Design the strap that holds a packed parachute container closed on an aeroplane's deck. It lies across under the container, comes up both sides, and must fall open at once when its closing cord is let go.

The closed container measures 115 mm along the strap and is 60 mm high. The strap's middle is stuck to the deck, and the container's floor is sewn to it. A loop of 2 mm cord, reaching 34 mm, is tied to each end of the strap. The two loops must just meet over the middle of the container's top, where the closing cord runs through both. That cord pulls up to 30 N. We build 30 a year.

The length follows from the path round the pack. From the middle it is 57.5 mm to the container's edge and 60 mm up its side. On top, the two 34 mm loops take the middle 68 mm, so each eye must lie (115 - 68) / 2 = 23.5 mm in from the edge. That adds up to 141 mm from the strap's middle.

Another 14 mm beyond each eye's centre keeps the loop from tearing out through the end, so the strap is 310 mm long. It is 30 mm wide and 1 mm thick, which leaves 12 mm of fabric at each side of a 6 mm eye. The doubled 2 mm cord passes the eye easily.

It is laser-cut flat from fabric sheet in one pass, eyes included. There is no buckle or metal eyelet to snag: once the cord is gone, nothing joins the two ends. The corners have a 3 mm radius.

The part in CadQuery (millimetres):

```python
"""Parachute strap. It lies open. Packed, the two loops in its eyes meet on top of the container, and the closing cord runs through both."""

import cadquery as cq

RIGHT, LEFT = -1, 1
SIDES = (RIGHT, LEFT)
STRAP = (310, 30, 1)

result = (
    cq.Workplane("XY")
    .box(*STRAP, centered=(True, True, False))
    .edges("|Z")
    .fillet(3)
    .faces(">Z")
    .workplane(origin=(0, 0, STRAP[2]))
    .pushPoints([(side * (STRAP[0] / 2 - 14), 0) for side in SIDES])
    .hole(6)
)
```
